Oil pressure in a cooler's duct pushes its rear cap away from the front flange, and this part holds the two together: 1.2 kN in service, 1.8 kN at the 15 bar proof test. Measure from the front seat of the flange's hub, a flat 10.5 mm across that lies 4.8 mm below the sealing face. The hub is 4 mm thick and the cap's centre spans 41.8 to 45.8 mm; both are stainless 304 with reamed 6 mm holes. The cap starts 1 mm farther out and sinks to that place in the brazing furnace. Nothing may pass the sealing face or the cap's back at 48.8 mm. Oil at up to 150 °C flows along the duct, whose narrowest bore is 26 mm. Two go into each core, 40,000 a year.

A headed pin of 304 wire does this with the least metal in the oil's way: at 5.94 mm it fills about 5 percent of the bore. Its stress at proof is 1,800 / 27.7 = 65 MPa, well below the 205 MPa yield of annealed 304.

The 10 x 2 mm head bears on the hub and stays 2.8 mm below the sealing face. Under it, a 6.08 mm knurl, 3.5 mm long, is pressed into the hub and keeps the pin seated while the core is stacked. The plain shank leaves 0.03 mm on each side in the cap, loose enough to slide and close enough for copper to fill. A thin copper flash helps the braze to wet it.

The length is 48.3 mm: 45.8 to the cap's outer side, 1 for sinking, 0.5 spare and a 1 mm point that guides the cap on. It ends 0.5 mm inside the cap's back.

The part in FreeCAD (millimetres):

```python
"""Tie pin. Ties the rear cap to the flange's hub. The knurl keeps the head down on z = 0; the cap sinks along the shank
as the foils melt, and is brazed to it where it comes to rest."""

from math import cos, radians, tan
import FreeCAD as App
import Part
from FreeCAD import Vector

TUBES, TUBE_PITCH = 8, 6
OIL_GAP = 2.6
FOIL = 0.04  # copper in each flat joint; the stack settles by it when it melts
BRAZE_PLAY = 0.06  # on the diameter, in a reamed seat
SHEET = 0.6
TUBE_H = OIL_GAP + 2 * SHEET
STACK_H = (TUBES - 1) * TUBE_PITCH + TUBE_H
PLATE = 4
HUB_DEPTH = 5
CAP_PLATE = 4
RECESS_DEPTH = 3
CORE_H = PLATE + STACK_H + CAP_PLATE
HEAD_D, HEAD_H, HEAD_R = 10, 2, 0.5
PIN_HOLE_D, UNDER_HEAD_R = 6, 0.2  # reamed H7 in hub and cap
KNURL_D, KNURL_L = 6.08, 3.5  # pressed into the hub
POINT_L, POINT_ANGLE, SPARE_L = 1, 30, 0.5
PIN_D = PIN_HOLE_D - BRAZE_PLAY
SETTLE = (3 * TUBES + 1) * FOIL  # two foils at each fin, one on each side of a tube: the cap starts this much higher on the pin
PIN_L = CORE_H - HUB_DEPTH - RECESS_DEPTH + SETTLE + SPARE_L + POINT_L

knurl, shank = KNURL_D / 2, PIN_D / 2
c45 = cos(radians(45))

head_arc = Part.Arc(
    Vector(HEAD_D / 2 - HEAD_R, 0, -HEAD_H),
    Vector(HEAD_D / 2 - HEAD_R * (1 - c45), 0, -HEAD_H + HEAD_R * (1 - c45)),
    Vector(HEAD_D / 2, 0, -HEAD_H + HEAD_R),
).toShape()
under_head_arc = Part.Arc(
    Vector(knurl + UNDER_HEAD_R, 0, 0),
    Vector(knurl + UNDER_HEAD_R * (1 - c45), 0, UNDER_HEAD_R * (1 - c45)),
    Vector(knurl, 0, UNDER_HEAD_R),
).toShape()
head_side = Part.makePolygon([
    Vector(HEAD_D / 2, 0, -HEAD_H + HEAD_R),
    Vector(HEAD_D / 2, 0, 0),
    Vector(knurl + UNDER_HEAD_R, 0, 0),
])
body = Part.makePolygon([
    Vector(knurl, 0, UNDER_HEAD_R),
    Vector(knurl, 0, KNURL_L),
    Vector(shank, 0, PLATE),
    Vector(shank, 0, PIN_L - POINT_L),
    Vector(shank - POINT_L * tan(radians(POINT_ANGLE)), 0, PIN_L),
    Vector(0, 0, PIN_L),
    Vector(0, 0, -HEAD_H),
    Vector(HEAD_D / 2 - HEAD_R, 0, -HEAD_H),
])
profile = Part.Wire([head_arc] + head_side.Edges + [under_head_arc] + body.Edges)
pin = Part.Face(profile).revolve(Vector(0, 0, 0), Vector(0, 0, 1), 360)

result = pin
Part.show(result)
```
